- Drives the hollow input sleeve of a robot's reducer from a motor that stands beside the axis. Cables pass through the middle.
- Datum: the reducer's back, z away from it.
- Sleeve: flange 163.96 mm across, face at z = 20, eight M8 threads on a 144 mm circle, bore 106 mm.
- Pinion: 25 teeth, module 2.5, 20 degrees, 170 mm off the axis, teeth from z = 17 to 53. It brings up to 135 N m at up to 3,200 rpm.
- Ball bearing 120 x 150 x 16 from z = 60 to 76, which steadies the free end.
- A standing tube, 100 mm across, runs through.
- Runs in grease.
- 400 a year, two in each robot.

A centre distance of 170 mm and a 25-tooth pinion leave 111 teeth. At 135 N m the teeth carry 135 / 0.03125 = 4,320 N. Over a face of 33 mm that bends them with about 120 MPa (Lewis factor 0.45), which is modest for case-hardened 16MnCr5. The blank is turned, then hobbed and hardened, and the fitting faces are ground.

Gear and bearing journal are one piece, so the teeth run true to the bearing. The journal is 120.01 mm across, and a 126 mm shoulder ahead of it stops the inner ring.

On the other side a 164 mm recess, 3 mm deep, centres the wheel on the sleeve. Eight M8 screws clamp it. At 29 kN each and a friction of 0.12 they hold 2,000 N m against the 600 that the wheel carries.

The bore repeats the sleeve's 106 mm, which clears the tube by 3 mm all round. Twelve 25 mm holes lighten the web and leave 15 mm of rim under the teeth.

The part in build123d (millimetres):

```python
"""Centre wheel."""

import math
from collections import namedtuple
from types import SimpleNamespace as Sizes
from build123d import *

LEAD = 1
SNUG = 0.01
CLEAR = {3: 3.4, 4: 4.5, 5: 5.5, 6: 6.6, 8: 9, 10: 11, 12: 13.5, 16: 17.5}
BEARINGS = {"6203": (17, 40, 12), "6205": (25, 52, 15), "6206": (30, 62, 16), "6208": (40, 80, 18),
            "61824": (120, 150, 16), "C4024": (120, 180, 60), "32018": (90, 140, 32), "5012": (60, 95, 46), "5016": (80, 125, 60)}
MODULE, BACKLASH = 2.5, 0.15
CENTRE_WHEEL = 111
GEAR_HEAD = Sizes(wheel=20, face=30, bearing=60, seal=79, wall=98, motor=128, pcd=144, flange=164, bore=106)
Z = Vector(0, 0, 1)
CUT = Mode.SUBTRACT
SIDES = (-1, 1)
Boss = namedtuple("Boss", "name planes d depth around")
Flat = namedtuple("Flat", "name planes length width depth core", defaults=(0,))
Holes = namedtuple("Holes", "name planes d depth tap thread pitch reamed", defaults=(0, 0, 0, False))
FLAT_CORNER, DRILL_POINT = 10, math.tan(math.radians(31))


def polar(radius, angle):
    return radius * math.cos(math.radians(angle)), radius * math.sin(math.radians(angle))


def spots(plane, points):
    return [Plane(plane.from_local_coords((u, v, 0)), x_dir=plane.x_dir, z_dir=plane.z_dir) for u, v in points]


def ring(plane, pcd, angles):
    return spots(plane, [polar(pcd / 2, angle) for angle in angles])


def oblong(u0, u1, v0, v1, radius=0):
    return [(u0, v0, radius), (u1, v0, radius), (u1, v1, radius), (u0, v1, radius)]


def centred(length, width, radius=0):
    return oblong(-length / 2, length / 2, -width / 2, width / 2, radius)


def outline(points, plane=Plane.XY):
    """A sketch through corners (u, v) or (u, v, radius); a negative radius is a chamfer with legs of that length."""
    spots_, bends = [Vector(*p[:2]) for p in points], []
    for k, (here, point) in enumerate(zip(spots_, points)):
        back, ahead = (spots_[k - 1] - here).normalized(), (spots_[(k + 1) % len(points)] - here).normalized()
        radius, half = point[2] if len(point) > 2 else 0, math.radians(back.get_angle(ahead)) / 2
        leg = radius / math.tan(half) if radius > 0 else -radius
        crown = [here + (back + ahead).normalized() * (radius / math.sin(half) - radius)] if radius > 0 else []
        bends.append((here + back * leg, *crown, here + ahead * leg) if radius else (here,))
    edges = []
    for bend, following in zip(bends, bends[1:] + bends[:1]):
        edges += [(Edge.make_three_point_arc if len(bend) == 3 else Edge.make_line)(*bend)] if len(bend) > 1 else []
        edges += [Edge.make_line(bend[-1], following[0])] if (bend[-1] - following[0]).length > 1e-6 else []
    return Face(Wire(edges)).moved(plane.location)


def eased(solid, edges, radius):
    """Rounds edges, or chamfers them if the radius is negative."""
    return solid.fillet(radius, edges) if radius > 0 else solid.chamfer(-radius, None, edges)


def slab(sketch, plane, start, end, edge=0, mode=Mode.ADD):
    """Extrudes corners, or a flat sketch, between two heights over a plane; edge eases both rims."""
    face = outline(sketch) if isinstance(sketch, list) else sketch
    solid = extrude(face, end - start, dir=Z, mode=Mode.PRIVATE).solid()
    if edge:
        solid = eased(solid, [e for e in solid.edges() if e.bounding_box().size.Z < 1e-3], edge)
    add(solid.moved(plane.offset(start).location), mode=mode)


def spun(profile, plane=Plane.XY, mode=Mode.ADD):
    """Revolves corners (radius, height) about a plane's normal."""
    add(revolve(outline(profile, Plane.XZ), Axis.Z, mode=Mode.PRIVATE).moved(plane.location), mode=mode)


def peg(plane, d, start, end, edge=0, mode=Mode.ADD):
    """A cylinder; edge chamfers both rims."""
    spun([(0, start), (d / 2, start, -edge), (d / 2, end, -edge), (0, end)], plane, mode)


def steps(outer, inner=(), edge=0.5, fits=None):
    """The half section of a turned piece from rows (diameter, from, to), with every free edge chamfered, or only those of the diameters that fit."""
    points = [p for d, a, b in outer for p in ((d / 2, a), (d / 2, b))]
    points += [p for d, a, b in (inner or [(0, outer[0][1], outer[-1][2])])[::-1] for p in ((d / 2, b), (d / 2, a))]
    profile = []
    for before, here, after in zip(points[-1:] + points, points, points[1:] + points[:1]):
        into, out = Vector(*here) - Vector(*before), Vector(*after) - Vector(*here)
        if here[0] and (fits is None or 2 * here[0] in fits) and into.cross(out).Z > 0 and min(into.length, out.length) > 2 * edge:
            profile += [tuple(Vector(*here) + way.normalized() * edge)[:2] for way in (-into, out)]
        else:
            profile.append(here)
    return profile


def passing(name, planes, m, wall):
    return Holes(name, planes, CLEAR[m], wall + 1)


def machine(features):
    """Cuts seats, flats and holes."""
    tools = []
    for f in features:
        if isinstance(f, Flat):
            tool = Solid.extrude(outline(centred(f.length, f.width, FLAT_CORNER)), Z * f.depth)
        else:
            r = f.d / 2
            if isinstance(f, Holes):
                wall = [(f.tap / 2, 0), (f.tap / 2, -f.thread), (r, -f.thread)] if f.tap else [(r, 0)]
                profile = [(0, 0), *wall, (r, -f.depth), (0, -f.depth - r * DRILL_POINT)]
            elif isinstance(f, Boss):
                profile = [(r, 0), (f.around / 2, 0), (f.around / 2, f.depth), (r - LEAD, f.depth), (r, f.depth - LEAD)]
            elif f.mouth:
                profile = [(0, 0), (r, 0), (r, f.mouth - LEAD), (r + LEAD, f.mouth), (0, f.mouth)]
            else:
                profile = [(0, 0), (r, 0), (r, f.depth), (0, f.depth)]
            tool = Solid.revolve(outline(profile, Plane.XZ), 360, Axis.Z)
        tools += [tool.moved(plane.location) for plane in f.planes]
    if tools:
        add(tools, mode=CUT, clean=False)


Gear = namedtuple("Gear", "teeth start end outer inner key cuts groove", defaults=(None, (), None))


def tip_diameter(teeth):
    return MODULE * (teeth + 2)


def gear_teeth(teeth):
    """Involute teeth of 20 degrees, the first on +x."""
    pitch, tip = MODULE * teeth / 2, tip_diameter(teeth) / 2 + 0.5
    base, root = pitch * math.cos(math.radians(20)), pitch - 1.3 * MODULE
    involute = lambda r: math.tan(a := math.acos(min(base / r, 1))) - a
    half = lambda r: math.degrees((math.pi * MODULE / 2 - BACKLASH) / (2 * pitch) + involute(pitch) - involute(r))
    low = max(base, root + 0.3 * MODULE)
    foot = half(low) + math.degrees(0.25 * MODULE / root)
    edges = []
    for k in range(teeth):
        at = lambda r, angle: polar(r, k * 360 / teeth + angle)
        for side in SIDES:
            edges += [Edge.make_line(at(root, side * foot), at(low, side * half(low))), Edge.make_three_point_arc(*(at(r, side * half(r)) for r in (low, (low + tip) / 2, tip)))]
        edges += [Edge.make_line(at(tip, -half(tip)), at(tip, half(tip))), Edge.make_line(at(root, foot), at(root, 360 / teeth - foot))]
    return Face(Wire(edges))


def keyway_top(gear):
    return gear.inner[0][0] / 2 + gear.key.height - gear.key.sunk + 0.3


WHEEL_HEADS = ring(Plane.XY.offset(GEAR_HEAD.wheel + GEAR_HEAD.face), GEAR_HEAD.pcd, range(0, 360, 45))


def centre_wheel():
    start, end, (journal, _, width) = GEAR_HEAD.wheel - 3, GEAR_HEAD.wheel + GEAR_HEAD.face, BEARINGS["61824"]
    top = GEAR_HEAD.bearing + width
    return Gear(CENTRE_WHEEL, start, end, [(tip_diameter(CENTRE_WHEEL), start, end), (journal + 6, end, GEAR_HEAD.bearing), (journal + SNUG, GEAR_HEAD.bearing, top)],
                [(GEAR_HEAD.flange, start, GEAR_HEAD.wheel), (GEAR_HEAD.bore, GEAR_HEAD.wheel, top)],
                cuts=[passing("Sleeve screws", WHEEL_HEADS, 8, GEAR_HEAD.face), Holes("Lightening holes", ring(Plane.XY.offset(end), 216, range(15, 360, 30)), 25, end - start + 1)])


gear = centre_wheel()

with BuildPart() as part:
    spun(steps(gear.outer, gear.inner))
    slab(Face(Wire.make_circle(tip_diameter(gear.teeth)), [gear_teeth(gear.teeth).outer_wire()]), Plane.XY, gear.start, gear.end, mode=CUT)
    if gear.key:
        slab(oblong(0, keyway_top(gear), -gear.key.width / 2, gear.key.width / 2), Plane.XY, gear.outer[0][1], gear.outer[-1][2], mode=CUT)
    if gear.groove:
        peg(Plane.XY, *gear.groove, mode=CUT)
    machine(gear.cuts)

result = part.part
```
